Two of these plates, one on each side of a 40 mm wide hub, carry the handlebar of a pushed machine. Positions count backward from the steering axis and upward from the hub's underside. The hub reaches from 20 mm ahead of the axis to 50 behind it and is 92 mm high, with M6 cross bolts at 0 and 34 mm back, each at 28 and 78 mm up. The handlebar is a 25 mm steel tube that lies crosswise, 150 mm back and 14 up. From 93 to 137 mm back, a locking plate has to be attached under the pair, level with the hub's underside. A driver may lift at the bar with 500 N, or steer with 50 N m. Yearly need: 200.

Everything lies in one plane, so a flat laser-cut plate does it, in 6 mm mild steel that welds easily to the tube and the locking plate.

The front covers the hub's side and has four 6.6 mm holes. Behind it the plate narrows to an arm 28 mm deep, centred on the tube's height, with a 50 mm radius at the step. The end is notched to the tube's own radius, which locates the tube for welding. The lower edge runs straight at the hub's underside, as a seat for the locking plate.

Lifting puts 250 N on each plate. Even with the full 88 mm from the tube to the step, the arm's 784 mm³ see only 28 MPa. Steering pulls one plate and pushes the other with 50 / 0.046 = 1.1 kN, or 6.5 MPa.

The part in CadQuery (millimetres):

```python
"""Handle plate. Drawn in (y, z); its tail is notched to the handle's tube.

y runs forward from the steering axis, and z up from the floor; the hub's underside lies at z = 1136.
"""

import cadquery as cq

CLEAR = {3: 3.4, 4: 4.5, 5: 5.5, 6: 6.6, 8: 9, 10: 11, 12: 13}
HUB_Y = (-50, 20)
HUB_Z = (1136, 1228)
HUB_BOLT_Y = (0, -34)
HUB_BOLT_Z = (1164, 1214)
HANDLE_T = 6
HANDLE_D = 25
HANDLE_Y = -150
HANDLE_Z = 1150


def hub_bolts():
    return [(y, z) for y in HUB_BOLT_Y for z in HUB_BOLT_Z]


tail, neck = HANDLE_Y + 7, 2 * HANDLE_Z - HUB_Z[0]
back = HUB_Y[0] - 12

plate = (
    cq.Workplane("XY")
    .polyline([
        (HUB_Y[1], HUB_Z[0]),
        (HUB_Y[1], HUB_Z[1]),
        (back, HUB_Z[1]),
        (back, neck),
        (tail, neck),
        (tail, HUB_Z[0]),
    ])
    .close()
    .extrude(HANDLE_T)
)
plate = plate.edges("|Z").edges(">X").fillet(3)
for corner, radius in (((back, HUB_Z[1]), 5), ((back, neck), 50)):
    plate = (
        plate.edges("|Z")
        .edges(cq.selectors.NearestToPointSelector((*corner, HANDLE_T / 2)))
        .fillet(radius)
    )

tube = cq.Workplane("XY").center(HANDLE_Y, HANDLE_Z).circle(HANDLE_D / 2).extrude(HANDLE_T)
bolts = cq.Workplane("XY").pushPoints(hub_bolts()).circle(CLEAR[6] / 2).extrude(HANDLE_T)

result = plate.cut(tube).cut(bolts)
```
